The upright body of a gantry's vertical axis, 570 mm long and 160 mm wide, guides a tool carriage driven by a ball screw; it works in dust, at 60 a year. From mid-width, mid-length and back face, it bolts to an upright with M8 at x ±52, y 153 and 203, and 6 mm dowels at x ±52, y 178. Rails 15 mm wide and 510 long lie at x ±48 on z 54. The screw runs at z 40 in two 60 mm wide bearing supports standing on z 15, with M6 at x ±23, y 198 and 211 for the upper one and y −202 for the lower, while a 48 mm wide nut housing passes down to z 20; a belt 15 mm wide leaves the screw's top end backward, slanting 35° toward +x, at y 244 to 259, its guard takes M4 in the back at x ±20, y 222, end plates take M5 at x ±71, z 8 and 50, and bellows slide on edges at z 73. Switches lie on z 40, and their junction board stands over z 15 on M3 at x −15, y −255 and x 15, y −235. Carriage weight is 245 N, peak thrust 2,100 N.

One section must hold rails, screw and bellows in line, so I extrude it in 6063-T6 and mill it from both sides.

The screw lies in a deep central trough. Its walls are milled to 60.06 mm, so they locate both 60 mm supports on the screw's line, and its 15 mm floor takes their M6 threads. The nut housing passes 5 mm above that floor.

The back is also 15 mm thick around x ±52, which gives the M8 screws from the upright a full thread. Of the two dowel positions, one is a reamed hole and the other a slot 6.03 mm wide pointing at it. The hole places the slide and the slot squares it, without jamming on a small error in pitch.

A notch from x −28 to 56, 50 mm long and 32 mm deep, opens the back at the top for belt and leads. Ledges at z 40 beside the trough carry switches and cables. The lips end in 12 mm lands for the bellows.

The part in build123d (millimetres):

```python
"""Slide body."""

from typing import NamedTuple
from build123d import *

BASE_LEVEL = 248  # underside of the bases on the user's frame
BASE_SPACING, BASE_MIDDLE = 1840, 720
SLIDE_MIDDLE = 293


class Guide(NamedTuple):
    rail_w: float
    rail_h: float
    screw: float
    sink: float
    block_w: float
    block_l: float
    steel_l: float
    height: float
    holes: tuple


GUIDE = Guide(15, 15, 4, 5.3, 34, 61.4, 39.4, 28, (26, 26))  # HGH15CA: 11 kN a block, of which the work asks under 1


class Module(NamedTuple):
    width: float
    length: float  # between the end plates
    height: float
    end_plate: float
    carriage: float
    travel: float  # between the limit switches
    overrun: float  # from a limit switch to its buffer
    pose: float  # the carriage's middle
    folds: int
    rail_x: float
    seat: float  # height of the rail seats
    rail: float
    block_span: float
    drive_y: float  # pinion or nut from the carriage's middle
    flag_y: float
    switch: tuple  # x and z of the switches' seat
    board: tuple  # middle of the junction board's seat
    lead: float = 0  # height of the switch lead's hole in the end plates
    bias: float = 0  # middle of the travel; the beam's keeps the slide clear of the left base and the right tray


BASE = Module(width=150, length=2176, height=80, end_plate=12, carriage=340, travel=1400, overrun=25, pose=-650, folds=64, rail_x=45,
              seat=36, rail=1800, block_span=260, drive_y=54, flag_y=-20, switch=(-30, 22), board=(-14, -980, 22), lead=25)
BEAM = Module(width=150, length=1984, height=90, end_plate=8, carriage=300, travel=1350, overrun=25, pose=20, folds=64, rail_x=45,
              seat=46, rail=1720, block_span=220, drive_y=-40, flag_y=40, switch=(-30, 32), board=(-14, -945, 32), lead=58, bias=5)
SLIDE = Module(width=160, length=570, height=100, end_plate=8, carriage=210, travel=270, overrun=10, pose=145, folds=15, rail_x=48,
               seat=54, rail=510, block_span=140, drive_y=0, flag_y=0, switch=(-34.5, 40), board=(0, -238, 15))
SKIRT = 26  # height of the bellows' and carriages' sides
LIP_W, LIP_GAP = 4, 1
LAND_W, LAND_T = 12, 3  # each lip turns in to a land, which closes the bellows' side folds from below
SLOT_X, RAIL_PITCH = 48, 60
WALL, PAD, FLOOR, SHOULDER, VOID_R = 3, 10, 5, 3, 1.5
TROUGH = (-37.5, 10)  # catches what falls from the rack
PORT_IN, PORT_Z = 9, 8
FRAME_SLOT = (8.2, 3, 14, 10)  # mouth, lip, width and depth of a size 8 T-slot
SIDE_SLOT, SIDE_SLOT_Z = (5.2, 1.8, 8.6, 6.6), 19
BEAM_HOLE_D, BEAM_HOLE_Z, BEAM_HOLES = 12, 33, (-895, 825)
SLIDE_FLOOR, SLIDE_TROUGH, SLIDE_LEDGE = 15, 30.03, 40  # the trough's milled walls locate the screw supports
BELT_NOTCH = (-28, 56, 50, 32)  # from x, to x, length and depth
CORNER_R = 6.5
FOOT_T = 10
BEAM_DOWELS = 130
STOP = (104, 24, 26)
STOP_SCREWS = 12
BUFFER_STROKE = 11
DOWEL_D = 6
DOWEL_PLAY, DOWEL_SLOT_BAND = 1, 0.03  # a dowel's room each way along its slot, and plus or minus on the slot's width
DOWEL_SLOT_W = DOWEL_D + DOWEL_SLOT_BAND  # never tighter than the reamed hole beside it
GEAR_MODULE = 2
PINION_TEETH = 20
PITCH_R = GEAR_MODULE * PINION_TEETH / 2
PINION_X = -13
RACK_SIZE = 20
RACK_SCREWS = 12
RACK_HOLE_IN = 7.5
RACK_HOLE_PITCH = 125
RACK_RISE, RACK_SHOULDER_W = 6, 2  # its seat stands over the rails', so the pinion runs near its bearing and 11 over the switches
RACK_BACK = PINION_X + PITCH_R - GEAR_MODULE + RACK_SIZE
UPRIGHT_BOLTS = 104
UPRIGHT_ROWS = (18, 68)
FIXED_Y = 192
FIXED_L = 25
STEADY_Y = -212
STEADY_L = 20
SUPPORT_SCREWS = (46, 13)
LEAD_X = -8
GUARD_H = 68
GUARD_SCREWS = (40, 6)
GUARD_Y = SLIDE.length / 2 - 1 - GUARD_H
BELT_CLIP_Y = 232
SWITCH_SCREW = 11
HOME_IN = 55
FLAG_L = 40
BOARD_HOLES = ((-15, -17), (15, 3))
CLIP_REACH = 6.5
LEAD_ASIDE = 5.5
BASE_CLIP_Y = -1070
SIDE_CLIP = (-1060, 7)
TRAY_EARTH = (-430, 31)
BEAM_EARTHS = ((-968, 8), (10, 8))
TRAY_FRONT = -325
TRAY_L = 1000
TRAY_MIDDLES = [TRAY_FRONT - BASE_MIDDLE + (i + 0.5) * TRAY_L for i in range(2)]
BEAM_TRAY, BEAM_TRAY_AT, BEAM_TRAY_SCREWS = (74, 770, 15), (65, 158), (64, 450)
ARM_EARTH = 65
UP, DOWN, RIGHT, LEFT, BACK, FRONT = (0, 0, 1), (0, 0, -1), (1, 0, 0), (-1, 0, 0), (0, 1, 0), (0, -1, 0)
BOTH = (-1, 1)
THREAD_PITCH = {3: 0.5, 4: 0.7, 5: 0.8, 6: 1, 8: 1.25}
TAP_DRILL = {3: 2.5, 4: 3.3, 5: 4.2, 6: 5, 8: 6.8}


class Holes(NamedTuple):
    """Like holes in one face: tapped, reamed or drilled, the last with a counterbore if sink is given."""
    kind: str
    d: float
    side: tuple
    points: list
    depth: float
    through: bool = True
    sink: float = 0
    sink_d: float = 0
    slot: tuple = ()  # middle of the dowel slot that goes with a reamed hole

    @property
    def pilot_depth(self):
        return self.depth if self.through or self.kind == "drill" else self.depth + (3 * THREAD_PITCH[self.d] if self.kind == "tap" else 1)

    @property
    def pilot_d(self):
        return TAP_DRILL[self.d] if self.kind == "tap" else round(self.d - 0.2, 1)


def tapped(size, side, points, depth, through=False):
    return Holes("tap", size, side, points, depth, through)


def dowelled(side, points, depth, through=False):
    return Holes("ream", DOWEL_D, side, points, depth, through)


def hole_and_slot(side, points, depth, through=False):
    """Takes two dowels that stand in another piece: a reamed hole places it, and a slot that points at the hole squares it."""
    return Holes("ream", DOWEL_D, side, points[:1], depth, through, slot=points[1])


def plain(d, side, points, depth, through=True):
    return Holes("drill", d, side, points, depth, through)


def drill(*groups):
    for g in groups:
        with Locations(*[Plane(p, z_dir=g.side).location for p in g.points]):
            if g.sink:
                CounterBoreHole(g.d / 2, g.sink_d / 2, g.sink, g.depth)
            else:
                Hole(g.d / 2, g.depth)
            if g.kind != "drill" and not g.through:
                Hole(g.pilot_d / 2, g.pilot_depth)
        if g.slot:
            with BuildSketch(Plane(g.slot, x_dir=Vector(g.slot) - Vector(g.points[0]), z_dir=g.side)) as slot:
                SlotCenterToCenter(2 * DOWEL_PLAY, DOWEL_SLOT_W)
            extrude(slot.sketch, -g.depth, mode=Mode.SUBTRACT)


def grid(dx, dy, z, x=0, y=0):
    """The corners of a rectangle about x, y; two points if one side is 0."""
    return sorted({(x + i * dx / 2, y + j * dy / 2, z) for i in BOTH for j in BOTH})


def row(count, pitch, middle=0):
    return [middle + (i - (count - 1) / 2) * pitch for i in range(count)]


def area(points, mode=Mode.ADD):
    turn = sum(a[0] * b[1] - a[1] * b[0] for a, b in zip(points, [*points[1:], points[0]]))
    Polygon(*(points if turn > 0 else points[::-1]), align=None, mode=mode)


def window(x0, x1, y0, y1, radius=0, mode=Mode.SUBTRACT):
    with Locations(((x0 + x1) / 2, (y0 + y1) / 2)):
        if radius:
            RectangleRounded(abs(x1 - x0), abs(y1 - y0), radius, mode=mode)
        else:
            Rectangle(abs(x1 - x0), abs(y1 - y0), mode=mode)


def run_along_y(section, length, mode=Mode.ADD):
    extrude(Plane.XZ.offset(-length / 2) * section, length, dir=FRONT, mode=mode)


def rail_row(m):
    return row(int((m.rail - 30) // RAIL_PITCH) + 1, RAIL_PITCH)


def stop_y(m, end):
    return m.bias + end * ((m.travel + m.carriage + STOP[1]) / 2 + m.overrun + BUFFER_STROKE)


def switch_row(m):
    """Lower limit, home and upper limit. The slide homes at its top."""
    low, high = (m.bias + m.flag_y + s * (m.travel + FLAG_L) / 2 for s in BOTH)
    return [low, high - HOME_IN if m is SLIDE else low + HOME_IN, high]


def lead_x(m):
    """The switches' leads pass beside the switches, one above the other."""
    return m.switch[0] + LEAD_ASIDE


def clip_holes(m, x, ys):
    return tapped(3, UP, [(x, y, m.switch[1]) for y in ys], 6 if m is SLIDE else FLOOR, m is not SLIDE)


def ports(m):
    return [(s * (m.width / 2 - PORT_IN), z) for s in BOTH for z in (PORT_Z, m.seat - 4)]


def seats(m):
    """From x, to x, height and the sides that have a shoulder: master rail, second rail, rack."""
    inner, outer = (m.rail_x + s * GUIDE.rail_w / 2 for s in BOTH)
    if m is SLIDE:
        return [(-outer, -SLIDE_LEDGE, m.seat, (1, 0)), (SLIDE_LEDGE, outer + 1, m.seat, (0, 1))]
    return [(-outer, TROUGH[0], m.seat, (1, 0)), (inner - 1, outer + 1, m.seat, (1, 1)), (TROUGH[1], RACK_BACK, m.seat + RACK_RISE, (0, 1))]


def body_section(m, stock=0):
    """The extrusion; stock is what the die leaves on the seats."""
    half, lip, floor = m.width / 2, m.height - SKIRT - LIP_GAP, m.switch[1]
    with BuildSketch() as section:
        window(-half, half, 0, lip, 0.8, Mode.ADD)
        window(LIP_W - half, half - LIP_W, m.seat + SHOULDER, lip - LAND_T, VOID_R)
        window(LAND_W - half, half - LAND_W, m.seat + SHOULDER, m.height)
        if m is not SLIDE:
            window(TROUGH[1], RACK_BACK + RACK_SHOULDER_W, m.seat, m.seat + RACK_RISE + SHOULDER, mode=Mode.ADD)
        for x0, x1, level, (left, right) in seats(m):
            window(x0 + stock * left, x1 - stock * right, level + stock, lip)
        if m is SLIDE:
            window(-SLIDE_TROUGH, SLIDE_TROUGH, SLIDE_FLOOR + stock, lip)
            window(-SLIDE_LEDGE, SLIDE_LEDGE, floor, lip)
            inner, step, port, bolt = SLIDE_TROUGH + WALL, SLIDE_LEDGE + WALL, half - PORT_IN - 5, UPRIGHT_BOLTS / 2
            cell = [(inner, WALL), (bolt - 8, WALL), (bolt - 8, SLIDE_FLOOR), (half - WALL, SLIDE_FLOOR), (half - WALL, m.seat - PAD),
                    (port, m.seat - PAD), (port, m.seat - WALL), (m.rail_x + 7, m.seat - WALL), (m.rail_x + 7, m.seat - PAD),
                    (step, m.seat - PAD), (step, floor - PAD), (inner, floor - PAD)]
            for s in BOTH:
                area([(s * x, z) for x, z in cell], Mode.SUBTRACT)
            fillet([v for w in section.face().inner_wires() for v in w.vertices()], VOID_R)
        else:
            mouth, under, wide, deep = FRAME_SLOT
            window(*TROUGH, floor, lip + 2, VOID_R)
            window(TROUGH[0], TROUGH[1] - WALL, WALL, floor - FLOOR, VOID_R)
            window(TROUGH[1] + WALL, -TROUGH[0], WALL, m.seat - PAD, VOID_R)
            window(TROUGH[1] + WALL, RACK_BACK - WALL, WALL, m.seat + RACK_RISE - PAD, VOID_R)
            for s in BOTH:
                outer = half - WALL - (SIDE_SLOT[3] if m is BASE else 0)
                window(s * (WALL - TROUGH[0]), s * outer, deep + WALL, m.seat - PAD, VOID_R)
                window(s * SLOT_X - mouth / 2, s * SLOT_X + mouth / 2, 0, deep)
                window(s * SLOT_X - wide / 2, s * SLOT_X + wide / 2, under, deep, 0.5)
        if m is BASE:
            mouth, under, wide, deep = SIDE_SLOT
            for s in BOTH:
                window(s * half, s * (half - deep), SIDE_SLOT_Z - mouth / 2, SIDE_SLOT_Z + mouth / 2)
                window(s * (half - under), s * (half - deep), SIDE_SLOT_Z - wide / 2, SIDE_SLOT_Z + wide / 2, 0.4)
    return section.sketch


def body_holes(m):
    x, y, z = m.board
    holes = {
        "rails": tapped(GUIDE.screw, UP, [(s * m.rail_x, m.bias + at, m.seat) for s in BOTH for at in rail_row(m)[::-s]], PAD, True),
        "switches": tapped(3, UP, [(m.switch[0], at - SWITCH_SCREW, m.switch[1]) for at in switch_row(m)], FLOOR, m is not SLIDE),
        "board": tapped(3, UP, [(x + dx, y + dy, z) for dx, dy in BOARD_HOLES], 7 if m is SLIDE else FLOOR, m is not SLIDE),
        "lead clips": clip_holes(m, lead_x(m) - CLIP_REACH, row(3, 80, -40) if m is SLIDE else row(5, 280)),
        "near end": tapped(5, FRONT, [(px, -m.length / 2, pz) for px, pz in ports(m)], 12),
        "far end": tapped(5, BACK, [(px, m.length / 2, pz) for px, pz in ports(m)], 12)}
    if m is SLIDE:
        low, high = (SADDLE_TOP + h - SLIDE_MIDDLE for h in UPRIGHT_ROWS)
        supports = grid(*SUPPORT_SCREWS, SLIDE_FLOOR, y=FIXED_Y + FIXED_L / 2) + grid(SUPPORT_SCREWS[0], 0, SLIDE_FLOOR, y=STEADY_Y + STEADY_L / 2)
        holes["supports"] = tapped(6, UP, supports, 10.5)
        holes["guard"] = tapped(4, DOWN, grid(GUARD_SCREWS[0], 0, 0, y=GUARD_Y + GUARD_SCREWS[1]), 7.2)
        holes["upright"] = tapped(8, DOWN, grid(UPRIGHT_BOLTS, high - low, 0, y=(low + high) / 2), SLIDE_FLOOR, True)
        holes["dowels"] = hole_and_slot(DOWN, grid(UPRIGHT_BOLTS, 0, 0, y=(low + high) / 2), 11)
        holes["cable clips"] = clip_holes(m, CLIP_REACH - lead_x(m), [*row(3, 140), BELT_CLIP_Y])
    else:
        x, y, z = RACK_BACK - RACK_HOLE_IN, m.bias + m.drive_y, m.seat + RACK_RISE
        holes["rack"] = tapped(6, UP, [(x, at, z) for at in row(RACK_SCREWS, RACK_HOLE_PITCH, y)], PAD, True)
        holes["rack pin"] = plain(DOWEL_D, UP, [(x, y, z)], PAD)
        holes["stops"] = tapped(5, UP, [at for end in BOTH for at in grid(2 * m.rail_x, STOP_SCREWS, m.seat, y=stop_y(m, end))], PAD, True)
        earths = BEAM_EARTHS if m is BEAM else [(middle + TRAY_EARTH[0], TRAY_EARTH[1]) for middle in TRAY_MIDDLES]
        holes["earth"] = tapped(4, LEFT, [(-m.width / 2, *at) for at in earths], 9)
    if m is BASE:
        holes["cable clips"] = clip_holes(m, LEAD_X - CLIP_REACH, [BASE_CLIP_Y])
        holes["side clip"] = tapped(3, RIGHT, [(m.width / 2, *SIDE_CLIP)], 7)
    if m is BEAM:
        holes["face"] = plain(BEAM_HOLE_D, RIGHT, [(m.width / 2, at, BEAM_HOLE_Z) for at in BEAM_HOLES], 18, False)
        holes["feet"] = dowelled(DOWN, grid(BEAM_DOWELS, BASE_SPACING, 0), FRAME_SLOT[3] + WALL, True)
        holes["arms"] = tapped(4, DOWN, [(-ARM_EARTH, at, 0) for at in ARM_ROW], FRAME_SLOT[3] + WALL, True)
    return holes


BEAM_LEVEL = BASE_LEVEL + BASE.height + FOOT_T
SADDLE_TOP = BEAM_LEVEL + BEAM.height
BEAM_TRAY_ROW = row(2, BEAM_TRAY[1], BEAM_TRAY_AT[0])
ARM_ROW = [x for middle in BEAM_TRAY_ROW for x in row(2, BEAM_TRAY_SCREWS[1], middle)]

x0, x1, length, depth = BELT_NOTCH
with BuildPart() as p:
    run_along_y(body_section(SLIDE), SLIDE.length)
    with BuildSketch():  # way for the belt and the leads
        window(x0, x1, SLIDE.length / 2 - length, SLIDE.length / 2 + length, CORNER_R, Mode.ADD)
    extrude(amount=depth, mode=Mode.SUBTRACT)
    drill(*body_holes(SLIDE).values())

result = p.part
```
